- Feeds a row of valve bases from two 10 mm tubes, releases their exhaust through a silencer, and joins the row to its electronics.
- Datum: left face x=0, mounting plane z=0. Pairs below are (y, z), mm.
- Left, electronics base: M4 screws at (7, 9), (100, 9); 4 mm locating pips at (7, 19.7), (100, 19.7); board window 76–93.4 × 11.5–29.5, with a 1.2 mm gasket round it.
- Right, valve base: supply gallery within 21.5–48.5 × 16.5–26.5; exhausts 22–35.5 × 33.5–39.5 and 56.5–65.5 × 28–39.5; M4 tie rods at (29, 24.5), (99.5, 29.5), (68, 7), 700 N each; pilot air within 56.5–73.5 × 22–36.5, fed from the supply gallery through the 1.2 mm gasket; pilot exhausts 76–83.5 × 26–39.5 and 95–103.5 × 34.5–39.5, vented at the row's far end; holes for 4 mm pips at (24, 5.6), (102.5, 6.6).
- Front, at y=3: two 14 mm cartridges, one above the other, 17 deep.
- Top: silencer plate 76 × 14 × 3, above the valve bases' deck at z=42; over it a cover that hooks in at the front and takes an M3 screw at the rear; to the left a second cover, on two 2.9 mm tapping screws from below.
- Inside: dry circuit board, 1.6 thick, underside z=16.4.
- Below: machine plate, M5 screws.
- 7 bar, proof 21 bar; −5 to 50 °C. 20,000 a year.

The many passages and the volume point to one injection moulding in PA6-GF30, 35.2 mm long.

Both tubes feed the same gallery, so either port can be plugged. The upper one enters through a short riser. The lower passage runs under the gallery, with a flat roof that leaves a 1.5 mm wall; a slot about 5.4 mm wide opens that roof.

The two exhaust galleries rise through openings of about 10 × 8 mm into a trough, which stands to z=53.3 and seats the silencer on top.

Tie rods pull on M4 inserts in 5 mm bores. These start under the gasket's floor, so the inserts don't disturb the seal. The board has its own duct behind the main air passages.

A foot in front and one behind each hold a 7.5 mm high metal bush, so the M5 screw clamps metal instead of plastic. Thick lumps are cored from the sides and below, with R1.2 at the roots of the main walls.

The model, in CadQuery:

```python
"""Supply base."""

import cadquery as cq

DRAFT = 0.5
DEPTH = 107
WEB = 1.2
BOARD = 1.6
PIP_D, PIP_L = 4, 3.8  # pips line each base up with the next before their connectors meet
PIP_SLOT = PIP_D + 0.8  # one pip of each pair has room along the line between the two
INSIDE_R, RIB_R, CORNER_R = 1.2, 0.8, 1.6  # roots of walls and of ribs, and corners of pockets
COVER_TOP = 53.3
LINK_SCREWS = [(7, 9), (100, 9)]
LINK_PIPS = [(y, 19.7) for y, _ in LINK_SCREWS]
BUS_WINDOW, BUS_SEAL = (76, 93.4, 11.5, 29.5), (74, 95.4, 9.5, 31.5)
BASE_BOARD_Z = 16.4
SUPPLY_L = 35.2
FRONT, DECK, LEDGE = 3, 42, 43.5
LARGE = dict(body=14, groove=12.2, zs=(32.3, 11))
PORT_DEPTH = 17
SUPPLY_PORT_X = 24.8
STAPLE_Y = 6
STAPLE_WIRE = 1.2
TROUGH_X, TROUGH_Y, SILENCER_YS = 18, 9.5, (21, 97)  # exhaust trough
TROUGH_MID, TOE_Y, TOE_L, TOE_ZS, LUG_Y, LUG_Z = (TROUGH_X + SUPPLY_L) / 2, 13.6, 2.2, (45.5, 48.3), 104.5, 47.5  # its cover's toe and lug
INTERFACE_SCREWS = [(9, 22), (9, 60)]
FEET = [(7.7, FRONT - 8), (7.7, DEPTH + 8)]
FOOT_H = 7.5
BUSH_D = 7.53
PILOT_YS = (82, 96.5)
CONTACT_Y = sum(PILOT_YS) / 2
EXHAUST_5 = [(26, 33.5), (35.5, 33.5), (35.5, 39.5), (26, 39.5)]
SUPPLY_1 = [(21.5, 16.5), (48.5, 16.5), (48.5, 26.5), (33.5, 26.5), (33.5, 20), (24.3, 20), (24.3, 31.5), (21.5, 31.5)]  # with its riser
EXHAUST_3 = [(56.5, 28), (65.5, 28), (65.5, 39.5), (56.5, 39.5)]
PILOT_AIR = [(56.5, 22), (73.5, 22), (73.5, 36.5), (68, 36.5), (68, 25.5), (56.5, 25.5)]
PILOT_EXHAUSTS = [(76, 26), (83.5, 26), (83.5, 39.5), (76, 39.5)], [(95, 34.5), (103.5, 34.5), (103.5, 39.5), (95, 39.5)]  # 82 and 84
DUCT = [(CONTACT_Y + s * u, z) for s in (1, -1) for u, z in [(12.1, 14), (12.1, 23.5), (3.7, 23.5), (3.7, 39.5)][::s]]  # dry: boards and plugs only
BOARD_HALF = 13
STACK_SEAL = [(20, 15), (50, 15), (50, 20.5), (74.5, 20.5), (74.5, 12.5), (105, 12.5), (105, 41), (55, 41), (55, 28), (37, 28), (37, 41), (20, 41)]
RODS = [(29, 24.5), (99.5, 29.5), (68, 7)]
STACK_PIPS = [(24, 5.6), (102.5, 6.6)]
CAP_Y = 9
TIGHT = 0.03
PLANES = {"X": "YZ", "Y": "XZ", "Z": "XY"}  # outlines across an axis are given in the other two coordinates


def rect(u0, u1, v0, v1, r=0):
    return poly([(u0, v0), (u1, v0), (u1, v1), (u0, v1)], r)


def poly(points, r=0):
    outline = cq.Sketch().polygon([*points, points[0]])
    return outline.vertices().fillet(r).reset() if r else outline


def discs(d, *centres):
    return cq.Sketch().push(centres).circle(d / 2).reset()


def pad(axis, a, b, *outlines, draft=0, r=0):
    """The outlines extruded along the axis from a to b, narrowing by the draft, with the edges at b rounded by r."""
    sign, solids = -1 if axis == "Y" else 1, []
    plane = cq.Workplane(PLANES[axis]).workplane(offset=sign * a)
    for outline in outlines:
        solid = plane.placeSketch(outline).extrude(sign * (b - a), combine=False, taper=draft)
        if r:
            solid = solid.faces((">" if b > a else "<") + axis).edges().fillet(r)
        solids += solid.solids().vals()
    return cq.Workplane().newObject(solids)


def core(axis, a, b, *outlines, draft=DRAFT, r=0):
    """A moulded pocket with its mouth at a and its floor at b, which meets the walls in a radius r."""
    return pad(axis, a, b, *outlines, draft=draft, r=r)


def pips(body, face, places):
    return (
        body
        .union(pad("X", face, face + PIP_L - 0.8, discs(PIP_D - 0.08, *places), draft=DRAFT))
        .union(pad("X", face + PIP_L - 0.8, face + PIP_L, discs(PIP_D - 0.2, *places), draft=30))
    )


def pip_slot(at):
    return cq.Sketch().push([at]).slot(PIP_SLOT - PIP_D, PIP_D).reset()


INTERFACE_X = 5.6


def board_slot():
    return rect(CONTACT_Y - BOARD_HALF - 0.1, CONTACT_Y + BOARD_HALF + 0.1, BASE_BOARD_Z, BASE_BOARD_Z + BOARD + 0.15)


def joint_face(body, length, board_x):
    """A base's right face. Its board slides into the slots of the duct up to their end, and the next base shuts it in"""
    body = (
        body
        .cut(core("X", length, board_x - 0.1, poly(DUCT, 0.5)))
        .cut(core("X", length, board_x - 0.1, board_slot(), draft=0))
        .cut(core("X", length, length - WEB, poly(STACK_SEAL, 1), draft=0))
        .cut(core("Y", DEPTH, DEPTH - 2, rect(board_x + 1, length - 3, 10.5, 33, 1)))
    )
    return pips(body, length, STACK_PIPS)


def base_block(length):
    return pad("X", 0, length, poly([(FRONT, 0), (DEPTH, 0), (DEPTH, DECK), (CAP_Y - 0.4, DECK), (CAP_Y - 0.5, LEDGE), (FRONT, LEDGE)]))


def leg_x(port):
    return (port["groove"] + STAPLE_WIRE) / 2 - 0.1  # the staple's legs spring against the groove


def port_seats(body, port, x, length):
    """Bores for the cartridges, and slots for the staple that locks the pair: the right leg's opens to the right face, the left leg's to top and bottom."""
    inner, outer = leg_x(port) - 0.8, leg_x(port) + 0.7
    body = (
        body
        .cut(core("Y", FRONT, FRONT + PORT_DEPTH, discs(port["body"], *[(x, z) for z in port["zs"]])))
        .cut(core("X", length, x + inner, rect(STAPLE_Y - 0.7, STAPLE_Y + 0.7, 2, LEDGE - 1.3)))
    )
    for face in (0, LEDGE):
        body = body.cut(core("Z", face, LEDGE / 2, rect(x - inner - 5, x - inner, STAPLE_Y - 0.8, STAPLE_Y + 1.8)))
    return body.cut(core("Z", LEDGE, LEDGE - 1.5, rect(x - outer, x + outer, STAPLE_Y - 0.7, STAPLE_Y + 0.7), draft=0))


def foot_outline(x, y, way):
    end = y + 8.5 * way
    return (
        cq.Sketch()
        .segment((x + 5.8, y), (x + 5.8, end))
        .segment((x + 5.8, end), (x - 5.8, end))
        .segment((x - 5.8, end), (x - 5.8, y))
        .arc((x - 5.8, y), (x, y - 5.8 * way), (x + 5.8, y))
        .assemble()
        .reset()
    )


def feet(body):
    for (x, y), way in zip(FEET, (1, -1)):
        body = (
            body
            .union(pad("Z", 0, FOOT_H, foot_outline(x, y, way), draft=1))
            .cut(core("Z", FOOT_H, 0, discs(BUSH_D - TIGHT, (x, y)), draft=0))
            .cut(core("Z", 0, FOOT_H - 2.5, rect(x - 3.8, x + 3.8, *sorted((y + 5.6 * way, y + 8.5 * way)), 0.5)))
        )
    return body


left, right = TROUGH_X, SUPPLY_L
base = (
    base_block(right)
    .union(pad("Z", DECK, COVER_TOP, rect(left, right + 1, TROUGH_Y, DEPTH + 1), draft=DRAFT))
    .intersect(pad("Z", 0, COVER_TOP, rect(0, right, 0, DEPTH)))
    .edges(cq.selectors.NearestToPointSelector((left, (TROUGH_Y + DEPTH) / 2, DECK)))
    .fillet(INSIDE_R)  # root of the trough's wall
)
base = feet(base)

exhaust_5 = poly(EXHAUST_5).vertices(">X").fillet(0.5).reset()
supply, *air = [poly(g, 0.5) for g in (SUPPLY_1, EXHAUST_3, PILOT_AIR)]
exhaust_82, exhaust_84 = [poly(g, 0.5) for g in PILOT_EXHAUSTS]
savers = [(38.5, 53.5, 29.5, 39.5), (51.5, 63, 2.2, 19.5), (65, 73, 12.5, 19.5), (8.3, 18.7, 19.4, 23.9)]
base = (
    base
    .cut(core("X", right, 20.5, *[rect(*s, CORNER_R) for s in savers], r=INSIDE_R))
    .cut(core("X", right, 20.5, rect(26.3, 36.5, 29, 31.8, 1), rect(50.3, 54.7, 22.1, 25.4, 1), r=RIB_R))
    .cut(core("X", right, 20.5, exhaust_5, supply, *air, discs(4.4, *RODS)))
    .cut(core("X", right, 32, rect(8.3, 18.7, 37.3, 40.3, 1)))
    .cut(core("X", right, 8.5, exhaust_82))
    .cut(core("X", right, 8.5, rect(73.5, 95.3, 2.2, 11, CORNER_R), r=INSIDE_R))
    .cut(core("X", right, 5.5, exhaust_84, discs(4.4, RODS[1])))
    .cut(core("X", right, right - WEB - 9.5, discs(5, *RODS), draft=0))  # the inserts lie under the gasket's floor
)
base = joint_face(base, right, INTERFACE_X)
base = port_seats(base, LARGE, SUPPLY_PORT_X, right)

x, (upper_z, lower_z), seat = SUPPLY_PORT_X, LARGE["zs"], FRONT + PORT_DEPTH
upper = core("Y", seat, 23.8, discs(12.6, (x, upper_z)))
lower = core("Y", seat, 47.5, discs(12.6, (x, lower_z))).intersect(
    core("Y", seat, 47.5, rect(x - 7, x + 7, lower_z - 7, lower_z + 4))
)
slot = core("Y", seat, 47.5, rect(x - 2.8, x + 2.8, lower_z, lower_z + 6.1))  # a slot in its flat roof opens it to the gallery
base = base.cut(upper).cut(lower).cut(slot)

front, rear = SILENCER_YS
base = (
    base
    .cut(core("Z", COVER_TOP, COVER_TOP - 3, rect(left + 1.6, right - 1.6, front - 0.1, rear + 0.1), draft=0))  # seat of the silencer
    .cut(core("Z", COVER_TOP, DECK, rect(left + 3, right - 3, front + 1.5, rear - 1.5, 1), rect(left + 2.5, right - 2.5, TOE_Y - 0.2, front - 1.7),
              *[rect(u - 1.5, u + 1.5, rear + 1.4, LUG_Y - 1.6, 0.5) for u in (left + 3.1, right - 3.1)]))
    .cut(core("Z", DECK, 38.5, rect(21.5, 31.8, 26.5, 35, 1), rect(21.5, 31.8, 57, 65, 1)))
    .cut(core("Z", COVER_TOP, COVER_TOP - 1.3, rect(left + 2.9, right - 2.9, TROUGH_Y - 1, TOE_Y), draft=0))
    .cut(core("X", right, left + 2.5, rect(TOE_Y - TOE_L - 0.4, TOE_Y + 0.5, TOE_ZS[0] - 0.5, TOE_ZS[1] + 0.15)))
    .cut(core("Y", DEPTH, LUG_Y, rect(TROUGH_MID - 4.7, TROUGH_MID + 4.7, LUG_Z - 4.5, COVER_TOP + 1)))
    .cut(core("Y", LUG_Y, LUG_Y - 7, discs(4, (TROUGH_MID, LUG_Z)), draft=0))
    .cut(core("Z", 0, DECK - 2.5, poly([(2.5, 11.5), (10.5, 11.5), (12.5, 9.5), (15.5, 9.5), (15.5, 21), (16.5, 23), (16.5, 49.5), (18.2, 51.5), (18.2, 67), (2.5, 67)], CORNER_R), r=INSIDE_R))
    .cut(core("Z", DECK, DECK - 2.5, discs(3.3, *INTERFACE_SCREWS)))
    .cut(core("X", 0, 18.5, rect(68.7, 72, 2.2, 39.5, 1), r=RIB_R))
    .cut(core("X", 0, INTERFACE_X + 0.4, rect(*BUS_WINDOW, 1)))
    .cut(core("X", 0, INTERFACE_X + 0.4, rect(74.5, 95, 2.2, 8, CORNER_R), r=INSIDE_R))
    .cut(core("X", 0, 3, rect(75.5, 104.5, 33, 39.5, 1), rect(97, 104.5, 24, 31, 1), rect(97, 104.5, 13.6, 16.2, 1), r=RIB_R))
    .cut(core("X", 0, 10.5, rect(5.3, 9.5, 24, 39.5, 1), rect(5.3, 9.5, 13.6, 16.2, 1), discs(PIP_D, LINK_PIPS[0]), r=RIB_R))
    .cut(core("X", 0, PIP_L + 0.3, pip_slot(LINK_PIPS[1])))
    .cut(core("X", 0, 9, discs(5, *LINK_SCREWS), draft=0))
    .cut(core("X", 0, WEB, rect(*BUS_SEAL, 2), draft=0))
    .cut(core("Z", 0, 11.5, rect(11, 33, 97.3, 103.3, CORNER_R), r=INSIDE_R))
    .cut(core("Z", 0, 4.8, rect(2.2, 9, 5.8, 9.7, 1), rect(2.2, 9, 97, 104.5, 1), rect(13, 19.3, 9.8, 49, 1), rect(30.3, 33.2, 9, 49, 1)))
)

result = base
```
